A roller-lever limit switch must be held out in front of an upright steel wall, where a swinging bar trips it.

- Datum: the switch's seat, under the roller at rest. x points along the switch to the roller and rises at 45° away from the wall; y points across, to the lower side.
- The wall's face is 163 mm behind the datum, measured level. It runs from 333 below the datum to 17 above.
- The switch is 28 wide and 25 high, and lies from x = -26 to -118. M4 screws: (-80, -9) and (-110, 9).
- The lever turns about x = -38 on a hub of radius 7. Its roller, 18 across, can swing 70° to the upper side, up to 43 off the seat.
- Weld spatter falls from above; the cable end needs cover.
- The roller's push is slight, but the arm will be knocked.
- 120 a year.

An angle bar does two jobs here: one leg is the seat, the other roofs the switch against spatter. I take 60 x 60 x 6 in S235, sawn, and weld it to the wall. The cut at 45° sets the slope by itself and gives a foot 85 mm high on the wall, stiff enough for a knock.

The seat reaches 30 to either side of the switch's centre line. The roof stands 54 off the seat, so it covers the 25 mm body and leaves 10 mm beside it. It can't run on over the lever, because the roller swings to that side. Both legs therefore end at x = -67, 22 mm short of the lever's hub. Against spatter that falls straight down, the body's upper side is covered from x = -77 back, and so is the cable entry; the head isn't.

The 10 mm beside the body are for the angle's root. A rolled 60 x 60 x 6 angle has a root radius of 8, which the program leaves out, and 2 mm from the roof that radius still stands 2.7 off the seat: with so small a gap the switch couldn't lie flat.

Two holes are tapped M4 in the 6 mm leg, so no nuts are needed.

CAD program (CadQuery, mm):

```python
"""Switch arm. Angle bar: one leg is the switch's seat, the other roofs it."""

import cadquery as cq
from math import cos, radians, tan

STRIP_T = 20
FRONT_X = -140
SWITCH_ANGLE = 45
ROLLER_D = 18
ROLLER_PUSH = 12.2
UPRIGHT_SWITCH = cq.Vector(ROLLER_PUSH - ROLLER_D / 2, -655, 503)
SWITCH_SCREWS = [(-80, -9), (-110, 9)]
ARM_LEG, ARM_WALL, ARM_TIP, ARM_EDGE = 60, 6, -67, 30  # the edge keeps the switch off the rolled angle's root radius of 8
ARM_ROOT = (FRONT_X - STRIP_T - UPRIGHT_SWITCH.x) / cos(radians(SWITCH_ANGLE)) + ARM_EDGE * tan(radians(SWITCH_ANGLE))

plan = (
    cq.Workplane("XY", origin=(0, -ARM_EDGE, -ARM_WALL))
    .polyline([
        (ARM_TIP, 0),
        (ARM_TIP, ARM_LEG),
        (ARM_ROOT - ARM_LEG * tan(radians(SWITCH_ANGLE)), ARM_LEG),
        (ARM_ROOT, 0),
    ])
    .close()
    .extrude(ARM_LEG)
)

arm = (
    cq.Workplane("YZ", origin=(ARM_TIP, -ARM_EDGE, -ARM_WALL))
    .polyline([
        (0, 0),
        (ARM_LEG, 0),
        (ARM_LEG, ARM_WALL),
        (ARM_WALL, ARM_WALL),
        (ARM_WALL, ARM_LEG),
        (0, ARM_LEG),
    ])
    .close()
    .extrude(2 * ARM_ROOT)
    .intersect(plan)
    .copyWorkplane(cq.Workplane("XY"))
    .pushPoints(SWITCH_SCREWS)
    .hole(4)
)

result = arm
```
